- Small spur wheel for three shafts in a robot's wrist drive; one pattern must suit all three.
- Heights from its outer face, where a 12 mm washer and an M3 screw press on it.
- Shaft: 8 mm, with a 2 × 2 × 8 mm key at 1 to 9 mm.
- Pinion: module 0.8, 24 teeth, at 0 to 10 mm, 24.8 mm away.
- At 16 mm it bears on a step of 10 mm diameter, or on a bearing's inner ring of 10 × 16.4 mm, which it has to clamp.
- On two of the shafts a fixed plate with a 22 mm hole fills 11 to 16 mm.
- Room round the axis: 17 mm radius.
- Peak torque 2.1 N m, up to 3,200 rpm, in oil or grease.
- 4,500 a year.

The 24.8 mm centres and the 24-tooth pinion leave 38 teeth. At 32 mm over the tips the wheel clears its room by 1 mm. Peak tooth force is 2,100 / 15.2 = 138 N, so 8 mm of face is plenty in case-hardened 16MnCr5.

The teeth have to stop short of the fixed plate, yet the wheel must press on the ring behind it. A hub of 14 mm diameter does both: it runs through the 22 mm hole and reaches 16 mm. It stays within the inner ring's 16.4 mm, so it touches nothing that stands still.

The hub leaves 2 mm over the keyway. The keyway runs the full length, so it is broached in one pass.

The blank is turned, broached and hobbed, then hardened and ground in the bore. As all three shafts share it, the shop runs one batch and the assembler can't mix them up.

CAD program (CadQuery, mm):

```python
"""Wrist wheel."""

import math
import cadquery as cq

KEYS = {8: (2, 1.2, 1)}  # DIN 6885: width, depth in shaft and hub
LEAD_IN = 0.4

# Wheel teeth
module = 0.8
count = 38
thinned = 0.06  # modules off each tooth: a mesh bears 0.165 modules of growth, ovality and centre error before it binds
backlash = thinned * module
radius = module * count / 2
tip = module * (count + 2) / 2
face_width = 8

# Hub and motor shaft
hub = 14 / 2
end = 16
shaft = 8
bore = shaft / 2


def polar(radius, angle):
    return radius * math.cos(math.radians(angle)), radius * math.sin(math.radians(angle))


def half_gap(module, count, r, backlash):
    """Half the angle of an involute tooth gap at radius r; 20 degrees pressure angle."""
    involute = lambda a: math.tan(a) - a
    pitch, pressure = module * count / 2, math.radians(20)
    return math.degrees(math.pi / 2 / count + backlash / 2 / pitch - involute(pressure) + involute(math.acos(min(1, pitch * math.cos(pressure) / r))))


# The turned blank, with a lead-in on each outer corner
piece = (
    cq.Workplane("XZ")
    .polyline([
        (tip - LEAD_IN, 0),
        (tip, LEAD_IN),
        (tip, face_width - LEAD_IN),
        (tip - LEAD_IN, face_width),
        (hub, face_width),
        (hub, end - LEAD_IN),
        (hub - LEAD_IN, end),
        (bore + LEAD_IN, end),
        (bore, end - LEAD_IN),
        (bore, LEAD_IN),
        (bore + LEAD_IN, 0),
    ])
    .close()
    .revolve(360, (0, 0, 0), (0, 1, 0))
)

# Spur teeth, one of them on +x. They are finish-hobbed, not ground
root = radius - 1.25 * module
low = radius * math.cos(math.radians(20))
radii = [root, low, radius, tip + 0.05, tip + 0.3 * module]
flank = [polar(r, half_gap(module, count, r, backlash)) for r in radii]
other = [(x, -y) for x, y in flank]
gap = (
    cq.Workplane("XY")
    .moveTo(*flank[0])
    .lineTo(*flank[1])
    .threePointArc(flank[2], flank[3])
    .lineTo(*flank[4])
    .lineTo(*other[4])
    .lineTo(*other[3])
    .threePointArc(other[2], other[1])
    .lineTo(*other[0])
    .close()
    .extrude(face_width)
    .val()
)
gaps = (
    cq.Workplane("XY")
    .polarArray(0, 180 / count, 360, count)
    .eachpoint(lambda loc: gap.moved(loc))
)
piece = piece.cut(gaps)

# Keyway
width, _, depth = KEYS[shaft]
keyway = cq.Workplane("XY").box(bore + depth, width, end, centered=(False, True, False))

result = piece.cut(keyway)
```
